An unmanned aeroplane's outer wing panel plugs into the centre wing on an aluminium tube, and one screw keeps it from sliding out. The tube's wall is only 1.5 mm, so the screw needs something to hold in.

Requirements:
- Sits inside the tube, whose bore is 43.0 mm.
- Takes an M6 screw that enters square to the tube's axis, 14 mm from the tube's inner end. The screw's tip stops 13 mm from the axis.
- Must not stand out of the tube's end or beyond its outside, since the tube slides in a close socket.
- Holds a panel of about 4 kg. Allow 150 N along the tube, its weight at 3.8 g.
- The screw is undone at every rigging, outdoors.
- 80 a year.

The tube's own wall would give an M6 screw one and a half threads. A ring bonded inside gives it a proper depth.

I turn it from 6061 bar, 42.7 mm outside for a glue gap in the 43 mm bore. It is 20 mm long, so with the screw at its middle it lies from 4 to 24 mm inside the tube's end. Between its chamfers the bond area is π x 42.7 x 19 = 2,550 mm², and 150 N loads it to 0.06 MPa.

A 22 mm bore leaves a wall of just over 10 mm. The screw's tip reaches about 8 mm into it, more than its own diameter, and the bore takes about 20 g out of a solid plug. Only one side is drilled and tapped. A steel screw undone outdoors at every rigging would wear out a thread in bare 6061, and the bonded ring can't be changed. So the hole is drilled 6.3 mm and tapped for a stainless M6 wire thread insert 9 mm long. The insert is wound in to 1 mm below the surface, and its tang broken off, before the ring is glued in. It ends just short of the bore, and the screw has about 7 mm of its thread, still more than the screw's diameter. Both outer edges have 0.5 mm chamfers, which help the ring into the tube without scraping off the glue.

The model, in CadQuery:

```python
"""Joiner nut. z runs along the tube's axis from the ring's inner end, which lies 4 mm inside the tube's inner end; the screw enters from -Y."""

import cadquery as cq

GLUE = 0.3
JOINER = (46, 1.5)
JOINER_NUT = (22, 20)
INSERT_DRILL = 6.3  # then tapped for a stainless M6 wire thread insert 9 long


def bore_of(size):
    return size[0] - 2 * size[1]


def chamfered_ring(d, bore, length, edge=0.5):
    """A ring whose outer edges are broken."""
    return (
        cq.Workplane("XY")
        .circle(d / 2)
        .extrude(length)
        .edges("%CIRCLE")
        .chamfer(edge)
        .faces(">Z")
        .workplane()
        .hole(bore)
    )


nut = chamfered_ring(bore_of(JOINER) - GLUE, *JOINER_NUT)
screw_hole = (
    cq.Workplane("XZ", origin=(0, 0, JOINER_NUT[1] / 2))
    .circle(INSERT_DRILL / 2)
    .extrude(JOINER[0])
)

result = nut.cut(screw_hole)
```
